Design the support that carries one end of an axle under a toy car's flat deck. Each car takes four, all alike, so 200,000 a year.

Datum: the deck's underside, midway between two M2 x 8 screws. They come down through the 2 mm deck, 5 mm apart along the car, and the kit may contain no loose nuts. The axle is a plain steel rod of 2.0 mm that runs across the car, its centre 3.9 mm below the datum. It turns at about 730 rpm on a very weak motor.

A collar or a gear boss, 5 to 5.5 mm across, bears against the support's outer face, 3.5 mm outboard of the screws. Gear teeth sweep past 0.3 mm beyond that boss's face. The floor is 18.9 mm below the deck.

The axle pushes up with 15 N when a child leans on the car, and a side knock drives the collar inward with 30 N.

A bent angle of 0.8 mm DC01 from a progressive die gives foot, bearing and threads in one piece. The foot is 9.6 mm wide and takes both screws in drawn necks. Each neck is tapped M2 over 1.5 mm, about as much thread as a nut has, so no nut is needed.

The side knock bends the root of the upright: 30 N x 3.5 mm over 1.02 mm³ is 103 MPa, below the 140 MPa at which the softest DC01 yields.

The axle turns directly in a 2.15 mm hole. Its edge lies 1.6 mm, two thicknesses, from the bend, so it can be pierced in the flat without being pulled out of round. Below the straight shoulders the upright tapers to a round tip of 1.5 mm radius.

The model, in OpenSCAD:

```openscad
// Bracket.

$fn = 96;
eps = 0.01;

SCREW_PITCH = 5.0;
BRACKET_T = 0.8;
BRACKET_BEND = 0.4;
BRACKET_W = 9.6;
FOOT_IN = 2.5;
FOOT_OUT = 3.5;
FOOT_R = 0.5;
UPRIGHT_H = 8.5;
UPRIGHT_SHOULDER = 2.0;
TIP_R = 1.5;
AXLE_DROP = 3.9;
AXLE_HOLE = 2.15;  // the hole's edge lies two thicknesses from the bend
NECK_H = 0.7;  // all that the hole's metal gives: 1.5 of thread, about as much as an M2 nut has
SCREW_D = 2.0;

outer_r = BRACKET_BEND + BRACKET_T;
lap = 0.1;  // the bend's straight ends, inside the foot and the upright

// The bracket's upright below the bend, as (y, z): flanks that run into a round tip.
module upright_outline() {
    hull() {
        translate([-BRACKET_W / 2, -UPRIGHT_SHOULDER])
            square([BRACKET_W, UPRIGHT_SHOULDER - outer_r]);
        translate([0, TIP_R - UPRIGHT_H])
            circle(TIP_R);
    }
}

module foot() {
    translate([0, 0, -BRACKET_T])
        linear_extrude(BRACKET_T)
            hull() {
                for (side = [-1, 1])
                    translate([FOOT_R - FOOT_IN, side * (BRACKET_W / 2 - FOOT_R)])
                        circle(FOOT_R);
                translate([FOOT_R - FOOT_IN, -BRACKET_W / 2])
                    square([FOOT_IN - FOOT_R + FOOT_OUT - outer_r, BRACKET_W]);
            }
}

module bend() {
    translate([FOOT_OUT - outer_r, 0, -outer_r])
        rotate([90, 0, 0])
            linear_extrude(BRACKET_W, center = true) {
                intersection() {
                    difference() {
                        circle(outer_r);
                        circle(BRACKET_BEND);
                    }
                    square(outer_r);
                }
                translate([-lap, BRACKET_BEND])
                    square([lap, BRACKET_T]);
                translate([BRACKET_BEND, -lap])
                    square([BRACKET_T, lap]);
            }
}

// Upright, with the axle's bearing hole
module upright() {
    translate([FOOT_OUT - BRACKET_T, 0, 0])
        rotate([90, 0, 90])
            linear_extrude(BRACKET_T)
                difference() {
                    upright_outline();
                    translate([0, -AXLE_DROP])
                        circle(d = AXLE_HOLE);
                }
}

difference() {
    union() {
        foot();
        bend();
        upright();
        // Necks, tapped M2
        for (side = [-1, 1])
            translate([0, side * SCREW_PITCH / 2, -BRACKET_T - NECK_H])
                cylinder(d = SCREW_D + BRACKET_T, h = BRACKET_T + NECK_H);
    }
    for (side = [-1, 1])
        translate([0, side * SCREW_PITCH / 2, -BRACKET_T - NECK_H - eps])
            cylinder(d = SCREW_D, h = BRACKET_T + NECK_H + 2 * eps);
}
```
